- Keeps a strapped battery's tail central and stops it sliding aft. Also leads two power cables up past spinning propellers.
- Datum: deck's top face, at the aircraft's centre; x left, y aft, z up, mm.
- Battery: 860 g, 42 wide, ends at y = 91, underside at z = 3. Lower long edges rounded to 9, end edges to 4. The pad under it ends at y = 80.
- Deck: 2 thick, with an oblong hole 10.9 x 6.7 at y = 95.4, long side across, open aft through a 4.6 gap. The stop is glued to its top face.
- Cables: two, 4.2 in diameter, side by side through that hole. Unplugging pulls on them by hand.
- Propeller discs: radius 127 about (±141.4, 141.4), blades up to z = 14.
- Deck screw heads, 5.7 across, at (±14, 103).
- Outdoors, -20 to 40 °C. 2,000 a year.

TPU gives without cracking and can be squeezed on the cables; moulding makes cradle, cable guide and plug in one piece.

The cradle is 39 mm wide and 6 mm high. It fills the 3 mm under the pack's tail and hugs its rounded lower edges. Behind it stands a chimney whose front meets the pack at y = 91, so the 8.4 N weight of a pack standing on its tail bears on a thick section. The chimney rises to z = 16, above the blades, and stays about 15 mm from the discs. A 3 mm heel spreads its foot between the screw heads.

A spigot of 10.8 x 6.6 mm drops through the deck's hole and 4 mm beyond. Its 1.1 mm wall is thin enough for a cable tie to squeeze on the cables, which then take the unplugging pull there. Outer faces have 1° of draft; the bore widens upward by half a degree a side.

CAD program (CadQuery, mm):

```python
"""Battery stop. A cradle for the battery's tail, with a chimney above the deck and a spigot through it. A tie under the deck squeezes the spigot on the leads.
Here the deck's top face is at z = 42, not 0; x and y are the brief's."""

import cadquery as cq

FOOT_H = 10
TOP_T = 2
STANDOFF_L = 30
TAIL_POST = (14, 103)
ARM_Z = FOOT_H
TOP_Z = ARM_Z + STANDOFF_L
DECK_Z = TOP_Z + TOP_T
BATTERY_W, BATTERY_H, BATTERY_FRONT, BATTERY_BACK, BATTERY_R = 42, 64, -60, 91, 9
PAD_T = 3
BATTERY_Z = DECK_Z + PAD_T
POWER_D, STOP_FRONT, STOP_BACK, STOP_HALF, STOP_H, STOP_DRAFT = 4.2, 80.5, 92.5, 19.5, 6, 1
CHIMNEY_Y = 95.4
CHIMNEY_TOP = 58
CHIMNEY_WALL = 2.3
SPIGOT_Z = 36
SPIGOT_WALL = 1.2


def both_sides(half):
    """A closed outline from the points of its left half, nose to tail."""
    return half + [(-x, y) for x, y in reversed(half) if x] + half[:1]


def lead_pair(grow, z):
    """The section of the two power leads where they rise through the deck, grown by so much."""
    return cq.Workplane("XY", origin=(0, CHIMNEY_Y, z)).slot2D(2 * (POWER_D + grow), POWER_D + 2 * grow)


def chimney_bore():
    return lead_pair(0, SPIGOT_Z).extrude(CHIMNEY_TOP - SPIGOT_Z, taper=-STOP_DRAFT / 2)


def battery_block():
    return (
        cq.Workplane("XY", origin=(0, BATTERY_FRONT, BATTERY_Z))
        .box(BATTERY_W, BATTERY_BACK - BATTERY_FRONT, BATTERY_H, centered=(True, False, False))
        .edges("|Y")
        .fillet(BATTERY_R)
        .faces("<Y or >Y")
        .edges()
        .fillet(4)
    )


plan = cq.Sketch().rect(2 * STOP_HALF, STOP_BACK - STOP_FRONT).vertices(">Y").fillet(5)
stop = (
    cq.Workplane("XY", origin=(0, (STOP_FRONT + STOP_BACK) / 2, DECK_Z))
    .placeSketch(plan)
    .extrude(STOP_H, taper=STOP_DRAFT)
)

# it spreads the chimney's foot on the deck
heel_plan = (
    cq.Sketch()
    .polygon(both_sides([(STOP_HALF - 3, STOP_BACK - 3), (POWER_D + CHIMNEY_WALL, TAIL_POST[1] - 1)]))
    .vertices(">Y")
    .fillet(5)
)
heel = cq.Workplane("XY", origin=(0, 0, DECK_Z)).placeSketch(heel_plan).extrude(PAD_T, taper=STOP_DRAFT)

chimney = lead_pair(CHIMNEY_WALL, DECK_Z).extrude(CHIMNEY_TOP - DECK_Z, taper=STOP_DRAFT)
spigot = lead_pair(SPIGOT_WALL, DECK_Z).extrude(SPIGOT_Z - DECK_Z, taper=STOP_DRAFT)

result = stop.union(heel).union(chimney).union(spigot).cut(battery_block()).cut(chimney_bore())
```
